Wanted: a plate that lets an operator pull a ratchet's drive pin out of the teeth and leave it parked. One plate sits on each end of the 18 mm drive pin, held by an M6 screw, and this pin is the datum. A second 18 mm pin, fixed to the swinging arm, passes through both plates; it lies 78 mm away along x when the drive pin is seated. The drive pin can slide up to 23 mm towards it, against a light spring. Parked, it must stay at least 16 mm out, with the spring still pulling. The hand takes a 25 mm round bar that joins the plates at (142, 78) mm, on M8 screws. At two per machine, 1,000 are made yearly.

The fixed pin can serve as both guide and catch if the plate has the right slot. A long slot lets that pin lie anywhere from 55 to 79 mm from the drive pin, which covers the working travel with 1 mm to spare.

At its inner end the slot turns aside along an arc of 22 degrees, into a short pocket that ends at 59 mm. The operator pulls the bar out, swings it across and lets go. The spring then draws the fixed pin 4 mm into the pocket, and the drive pin rests 19 mm out.

The slots are 18.6 mm wide, so the pin runs freely without lubrication. Only the spring and the hand load the plate, and 4 mm S355 is ample. Laser cutting makes the whole shape in one step, with the same part above and below. Zinc plating protects the sliding edges, which paint would not.

CAD program (FreeCAD, mm):

```python
"""Engagement plate. The driven pin runs in the long slot, or rests in the short one to park the drive pin."""

import FreeCAD as App
import Part
from FreeCAD import Vector
from math import acos, asin, cos, degrees, radians, sin

SHEET = 4
PLAY = 0.3
M6 = 6
M8 = 8
M10 = 10
M16 = 16
CLEAR = {M6: 6.6, M8: 9, M10: 11, M16: 17.5}
PIN_D = 18
SEAT_R = 448
DRIVEN_R = 526
SPACER_D = 25
PAWL_LIFT, PAWL_PARKED, PAWL_SWING = 23, 19, 22
SLOT_W = PIN_D + 2 * PLAY
PAWL_NOSE_R, GRIP_AT = 19, Vector(142, 78, 0)
PAWL_BACK, PAWL_WAIST = [(54, -48, 12), (114, -23, 20)], (74, 23, 30)


def polar(r, angle):
    return Vector(r * cos(radians(angle)), r * sin(radians(angle)), 0)


def rounded(corners):
    """A plate through corners (x, y, radius), with the nose between the first two."""
    points = [Vector(x, y, 0) for x, y, r in corners]
    nose = Part.Arc(points[0], Vector(-PAWL_NOSE_R, 0, 0), points[1]).toShape()
    sides = Part.makePolygon(points[1:] + points[:1])
    body = Part.Face(Part.Wire([nose] + sides.Edges)).extrude(Vector(0, 0, SHEET))
    for x, y, r in corners:
        if r:
            middle = Vector(x, y, SHEET / 2)
            body = body.makeFillet(r, [e for e in body.Edges if e.CenterOfMass.distanceToPoint(middle) < 0.001])
    return body


def holes(d, *places):
    return [Part.makeCylinder(d / 2, SHEET + 2, place - Vector(0, 0, 1)) for place in places]


reach, grip_r = DRIVEN_R - SEAT_R, SPACER_D / 2
near, far = GRIP_AT + polar(grip_r, 133), GRIP_AT + polar(grip_r, -21)
nose_top, nose_bottom = polar(PAWL_NOSE_R, 93), polar(PAWL_NOSE_R, 245)

plate = rounded([
    (nose_top.x, nose_top.y, 0),
    (nose_bottom.x, nose_bottom.y, 0),
    *PAWL_BACK,
    (far.x, far.y, 0),
    (near.x, near.y, 0),
    PAWL_WAIST,
])
plate = plate.fuse(Part.makeCylinder(grip_r, SHEET, GRIP_AT)).removeSplitter()

# The long slot, the short slot and the arc across, as one opening
slot_r = SLOT_W / 2
across_r = reach - PAWL_LIFT
outer_r = across_r + slot_r
long_end, short_end = reach + 1, reach - PAWL_PARKED
turn = -PAWL_SWING

long_from, long_to = polar(across_r, 0), polar(long_end, 0)
short_from, short_to = polar(across_r, turn), polar(short_end, turn)

# Where the outer side of the arc meets the short slot's end and the long slot's side
short_meet = turn + degrees(acos((short_end**2 + outer_r**2 - slot_r**2) / (2 * short_end * outer_r)))
long_meet = -degrees(asin(slot_r / outer_r))

a = long_to + polar(slot_r, -90)
b = long_to + polar(slot_r, 90)
c = long_from + polar(slot_r, 90)
d = polar(across_r - slot_r, 0)
e = polar(across_r - slot_r, turn)
f = short_from + polar(slot_r, turn - 90)
g = short_to + polar(slot_r, turn - 90)
h = polar(outer_r, short_meet)
i = polar(outer_r, long_meet)

opening = Part.Wire([
    Part.Arc(a, long_to + polar(slot_r, 0), b).toShape(),
    Part.LineSegment(b, c).toShape(),
    Part.Arc(c, long_from + polar(slot_r, 135), d).toShape(),
    Part.Arc(d, polar(across_r - slot_r, turn / 2), e).toShape(),
    Part.Arc(e, short_from + polar(slot_r, turn + 225), f).toShape(),
    Part.LineSegment(f, g).toShape(),
    Part.Arc(g, short_to + polar(slot_r, turn), h).toShape(),
    Part.Arc(h, polar(outer_r, (short_meet + long_meet) / 2), i).toShape(),
    Part.LineSegment(i, a).toShape(),
])
slots = Part.Face(opening).extrude(Vector(0, 0, SHEET + 2))
slots.translate(Vector(0, 0, -1))

plate = plate.cut(slots)
for hole in holes(CLEAR[M6], Vector(0, 0, 0)) + holes(CLEAR[M8], GRIP_AT):
    plate = plate.cut(hole)

result = plate
Part.show(result)
```
